Four of these go into each aircraft, two to a leg, 12,000 a year. Each joins a crank to a retracting landing leg and, with the leg down, props it.

The two pivots are 44.2 mm apart. At each one a steel shoulder 6 mm in diameter and 4.4 mm long stands between the moving part's face and a 9 mm screw head, and the link turns on it. It swings through a wide angle in about three seconds, a few times per flight.

The hardest case is a 2 g landing, which pushes 400 N through the link from end to end. Grit and damp grass are normal; nobody will oil it. A fitter should not be able to put it in the wrong way round.

The load is a plain push of 400 N, small enough for plastic. Moulded PA6-GF30 also runs on steel shoulders without oil, so no bushes are needed.

The link is 4 mm thick, which leaves 0.4 mm of side play on the 4.4 mm shoulders. Its holes are 6.2 mm, loose enough to turn with some grit in them. Bearing pressure is 400 / (6 x 4) = 17 MPa.

Its outline is a slot shape 11 mm wide, so 2.4 mm of material surrounds each hole. Between the eyes a pocket 1 mm deep in each face turns the bar into an I-section of 30 mm², which sees 13 MPa. The pockets also keep the middle from being the thickest, slowest-cooling part. Both ends and both faces are alike: it fits any of the four places, either way round.

The part in build123d (millimetres):

```python
"""Link."""

from math import atan2, cos, degrees, hypot, radians, sin
from build123d import *

PAIR = (1, -1)
TRACK = 536
CAP_D = 30
LEG_PIVOT, CRANK_PIVOT = (97, 443), (145, 455)
LEG_LEAN = degrees(atan2(TRACK / 2 - LEG_PIVOT[0], LEG_PIVOT[1] - CAP_D / 2))
LINK_DOWN, LINK_IN = 50, 11
CRANK_L = 30
OVER_CENTRE = 5
LINK_T = 4
LINK_R = 5.5
SHOULDER_HOLE = 6.2


def turned(point, angle):
    x, y = point
    return x * cos(radians(angle)) - y * sin(radians(angle)), x * sin(radians(angle)) + y * cos(radians(angle))


LINK_PIVOT = tuple(a + b for a, b in zip(LEG_PIVOT, turned((-LINK_IN, -LINK_DOWN), LEG_LEAN)))
CRANK_ANGLE = degrees(atan2(LINK_PIVOT[1] - CRANK_PIVOT[1], LINK_PIVOT[0] - CRANK_PIVOT[0])) - OVER_CENTRE
KNEE = tuple(a + b for a, b in zip(CRANK_PIVOT, turned((CRANK_L, 0), CRANK_ANGLE)))
LINK_L = hypot(LINK_PIVOT[0] - KNEE[0], LINK_PIVOT[1] - KNEE[1])
CUT = Mode.SUBTRACT


def circles(plane, points, d):
    with BuildSketch(plane) as sketch:
        with Locations(*points):
            Circle(d / 2)
    return sketch.sketch


def box(plane, x0, x1, y0, y1, corner=0):
    with BuildSketch(plane) as sketch:
        with Locations(((x0 + x1) / 2, (y0 + y1) / 2)):
            RectangleRounded(abs(x1 - x0), abs(y1 - y0), corner) if corner else Rectangle(abs(x1 - x0), abs(y1 - y0))
    return sketch.sketch


def level(z):
    return Plane.XY.offset(z)


with BuildPart() as link:
    with BuildSketch():
        with Locations((LINK_L / 2, 0)):
            SlotCenterToCenter(LINK_L, 2 * LINK_R)
    extrude(amount=LINK_T / 2, both=True)
    extrude(circles(Plane.XY, [(0, 0), (LINK_L, 0)], SHOULDER_HOLE), LINK_T, both=True, mode=CUT)
    for s in PAIR:
        extrude(box(level(s * LINK_T / 2), LINK_R + 1, LINK_L - LINK_R - 1, 2 - LINK_R, LINK_R - 2, 2), -s, mode=CUT)

result = link.part
```
